A steel terminal box of about 10 kg hangs beneath the top rail of a separator's stand, held by one of these at each side. The rail is 100 mm square steel tube; measured down from its underside, the box's side wall begins at 5 mm and has M8 threads at 56 and 201 mm, on one vertical line under the rail. The hall is wet, the stand is welded and painted, and 120 pieces a year are wanted.

Each piece carries about 50 N, so handling and welding set the size, not strength. A flat bar of S235, 35 × 8, welds by its end to the rail's underside and lies flat against the box. It leaves 13 mm of steel on each side of a 9 mm hole.

The length is 56 + 201 = 257 mm. That puts both holes 56 mm from an end, so the strap fits either way up and on either side of the box, and a welder can't mount it wrongly.

It is sawn from stock bar and drilled, then welded and painted with the stand.

The part in OpenSCAD (millimetres):

```openscad
// Strap.

$fn = 96;

STRAP = [35, 8];
STRAP_L = 257;
STRAP_END = 56;
STRAP_SCREWS = [STRAP_END, STRAP_L - STRAP_END];

difference() {
    linear_extrude(STRAP_L)
        square(STRAP, center = true);

    for (z = STRAP_SCREWS)
        translate([0, 0, z])
            rotate([90, 0, 0])
                cylinder(r = 4.5, h = 2 * STRAP[1], center = true);
}
```
